This is the right-hand wall of a small tracked robot's hull, seen in the direction of travel, carrying one track unit outside. Datum: ground level under the deck's middle; x rearward, z up. All sizes are in mm.

1. It closes the hull between a front wall (inner face x = -148.5), a rear wall (160.5), a floor (top 48.5) and a cover (underside 108). All four are screwed to it with M4 from outside, and come off for repair.
2. The track unit bolts on with M6 at x = -77 and 97, each at z = 74 and 95, and at (5, 61).
3. A 42 mm motor enters through it at (132, 83).
4. An 8 mm idler axle passes at (-122, 83), and moves 10 forward and 3 back.
5. Load: up to 235 N upward at the track, 25.5 outside the wall.
6. Damp indoor air.
7. 200 a year of this hand.

A flat plate would give the four neighbours nothing to screw to, so the wall is a shallow pan: 1.5 mm DC01, laser cut, with flanges 18 mm deep on all four edges. They also stiffen it against the track's 235 × 25.5 = 6 N m.

The flanges carry eleven M4 clinch nuts, 9 mm in from the outer face, since 1.5 mm sheet is too thin for a thread that is used again and again. Small gaps at the corners let the flanges bend freely.

The lower nut in the front and in the rear flange sits at z = 60, 7.5 mm from the flange's end. An M4 clinch nut needs about 7 mm, or the edge bulges and the nut holds poorly; at z = 58 it would have only 5.5 mm. I ask the designer of the front and rear walls to put the screw holes that meet these two nuts at z = 60 too.

A closed hole for the motor would leave only 0.5 mm of flat sheet above it. I make it a 43 mm slot, open at the top, and end the upper flange in front of it. The axle's slot is 9 mm wide and 22 mm long, so the axle doesn't touch this thin sheet. The five M6 holes are 6.6 mm.

Powder coating keeps off damp. The nuts' holes are masked so that they keep their size.

CAD program (CadQuery, mm):

```python
"""Far hull side, the right-hand one. x and z are the brief's; y = 0 is the outer face, 97 from the deck's middle, and the flanges point to -y."""

import cadquery as cq

HULL_FRONT, HULL_REAR, HULL_Y, HULL_BOTTOM, HULL_TOP = -150, 162, 97, 47, 108
SHEET = 1.5
FLANGE, FLANGE_RELIEF = 18, 1
SEAM_Y = 88  # the screws in the flanges of the hull's sides
WALL_SCREW_ZS = (60, 97)  # at least 7 from the flanges' ends, for the clinch nuts
FLOOR_SCREW_XS = (-125, -25, 70)
COVER_SCREW_XS = (-137, -97, -10, 80)
CLINCH_HOLE = 5.4
TRACK_X = 5
AXLE_Z, AXLE_X = 83, 127  # sprocket and idler
WHEEL_R = 25
CARCASS = 3
RIB_H = 3
WHEEL_Z = WHEEL_R + CARCASS + RIB_H
WHEEL_DROP = 5  # of the road wheels under their forks' pivot
BOGIE_Z = WHEEL_Z + WHEEL_DROP
POST_XS, POST_ZS = (-82, 92), (74, 95)
IDLER_SLOT, IDLER_TAKE_UP = 8.4, 10  # forward: it takes up the slack of both forks at the end of their travel
IDLER_TRAVEL = 3
MOTOR_D = 42
STOP_Z = 25
CLEARANCE = {3: 3.4, 4: 4.5, 5: 5.5, 6: 6.6}


def bent_strip(plane, edge, out):
    """The section of a flange and its bend, from just inside the web's edge, bent square at a radius of one thickness."""
    return (
        plane.moveTo(edge - out, 0)
        .lineTo(edge, 0)
        .tangentArcPoint((edge + out * 2 * SHEET, -2 * SHEET), relative=False)
        .lineTo(edge + out * 2 * SHEET, -FLANGE)
        .lineTo(edge + out * SHEET, -FLANGE)
        .lineTo(edge + out * SHEET, -2 * SHEET)
        .tangentArcPoint((edge, -SHEET), relative=False)
        .lineTo(edge - out, -SHEET)
        .close()
    )


SPROCKET_X, IDLER_X = TRACK_X + AXLE_X, TRACK_X - AXLE_X
POSTS = [(TRACK_X + x, z) for x in POST_XS for z in POST_ZS]
STOP_AT = (TRACK_X, BOGIE_Z + STOP_Z)
MOTOR_NOTCH = MOTOR_D + 1
WEB_X = (HULL_FRONT + 3 * SHEET, HULL_REAR - 3 * SHEET)
WEB_Z = (HULL_BOTTOM + 3 * SHEET, HULL_TOP - 2 * SHEET)
END_SPAN = (WEB_Z[0] + FLANGE_RELIEF, WEB_Z[1] - FLANGE_RELIEF)
BOTTOM_SPAN = (WEB_X[0] + FLANGE_RELIEF, WEB_X[1] - FLANGE_RELIEF)
TOP_SPAN = (BOTTOM_SPAN[0], SPROCKET_X - MOTOR_NOTCH / 2)


def hull_side_web():
    web = cq.Workplane("XZ")
    for (x0, x1), (z0, z1) in ((WEB_X, END_SPAN), (BOTTOM_SPAN, (WEB_Z[0], END_SPAN[1])), (TOP_SPAN, (END_SPAN[0], WEB_Z[1]))):
        web = web.moveTo(x0, z0).rect(x1 - x0, z1 - z0, centered=False).extrude(SHEET)
    motor_notch = (
        cq.Workplane("XZ")
        .moveTo(SPROCKET_X, AXLE_Z + MOTOR_D / 2)
        .slot2D(MOTOR_D + MOTOR_NOTCH, MOTOR_NOTCH, 90)
        .extrude(SHEET)
    )
    holes = cq.Workplane("XZ").pushPoints([*POSTS, STOP_AT]).circle(CLEARANCE[6] / 2).extrude(SHEET)
    return web.cut(motor_notch).cut(idler_slot(IDLER_SLOT + 0.6)).cut(holes)


def idler_slot(width):
    return (
        cq.Workplane("XZ")
        .moveTo(IDLER_X + (IDLER_TRAVEL - IDLER_TAKE_UP) / 2, AXLE_Z)
        .slot2D(IDLER_TAKE_UP + IDLER_TRAVEL + width, width)
        .extrude(SHEET)
    )


half, inset = SHEET / 2, HULL_Y - SEAM_Y
side = hull_side_web()
for edge, out in zip(WEB_X, (-1, 1)):
    x = edge + out * 3 * half
    flange = bent_strip(cq.Workplane("XY", origin=(0, 0, END_SPAN[0])), edge, out).extrude(END_SPAN[1] - END_SPAN[0])
    screw_holes = (
        cq.Workplane("YZ", origin=(x, 0, 0))
        .pushPoints([(-inset, z) for z in WALL_SCREW_ZS])
        .circle(CLINCH_HOLE / 2)
        .extrude(SHEET, both=True)
    )
    side = side.union(flange.cut(screw_holes))
for edge, out, span, screws in zip(WEB_Z, (-1, 1), (BOTTOM_SPAN, TOP_SPAN), (FLOOR_SCREW_XS, COVER_SCREW_XS)):
    z = edge + out * 3 * half
    flange = bent_strip(cq.Workplane("ZY", origin=(span[1], 0, 0)), edge, out).extrude(span[1] - span[0])
    screw_holes = (
        cq.Workplane("XY", origin=(0, 0, z))
        .pushPoints([(x, -inset) for x in screws])
        .circle(CLINCH_HOLE / 2)
        .extrude(SHEET, both=True)
    )
    side = side.union(flange.cut(screw_holes))

result = side
```
